- Gives the electrician a place to mark the terminals along the side of a switch; two marks are needed for each deck.
- It slides from the rear into grooves in two decks, each 18.1 mm long. The grooves are 1.75 mm deep, 7.8 mm wide at the mouth and 9.2 mm at the back. The housing in front of the decks closes their front ends.
- An end cover, 5.7 mm long, is then put on behind. Its groove is equally deep but 7.8 mm wide throughout.
- Once the cover is on, the marker must stay without glue or screws, and must not stand out from the side.
- Next to live terminals; 60,000 a year.

The two groove shapes can do the holding. Over the decks I give the strip a dovetail, 7.6 mm wide at the face and 9 mm at the back, so it cannot fall out sideways. From there on it is a plain 7.6 mm bar that fits the cover's groove. The dovetail is too wide to follow, and the cover shuts the strip in.

The dovetail stops 0.6 mm before the joint with the cover, so it never keeps that joint from closing. At 1.7 mm thick the strip lies flush in its groove, and its 41.9 mm length covers decks and cover.

Grooves 0.4 mm deep frame two fields of 3.8 × 4.2 mm per deck, one for each mark. I mould it in flame-retardant PA6, parted at the flat back; the dovetail then narrows toward the face and leaves the tool freely.

The part in build123d (millimetres):

```python
"""Marker strip. Its face is at x = 0. The dovetail slides into the wafers, and the end cover shuts it in."""

from build123d import *

PITCH = 18.1
COVER_H = 5.7
LIP = 2
FLOOR = 3
STRIP_W, STRIP_BACK, STRIP_T = 7.6, 9, 1.7
MID = -(LIP + (PITCH + FLOOR) / 2)
CUT = Mode.SUBTRACT


def pair(pitch):
    return GridLocations(0, pitch, 1, 2)


with BuildPart() as p:
    with BuildSketch():
        Polygon((0, -STRIP_W / 2), (0, STRIP_W / 2), (-STRIP_T, STRIP_BACK / 2), (-STRIP_T, -STRIP_BACK / 2), align=None)
    extrude(amount=0.6 - 2 * PITCH)
    Box(STRIP_T, STRIP_W, 2 * PITCH + COVER_H, align=(Align.MAX, Align.CENTER, Align.MAX))
    with BuildSketch(Plane.YZ):  # two framed fields a wafer
        with Locations((0, MID), (0, MID - PITCH)):
            Rectangle(5.4, 11)
            with pair(5.2):
                Rectangle(3.8, 4.2, mode=CUT)
    extrude(amount=-0.4, mode=CUT)

result = p.part
```
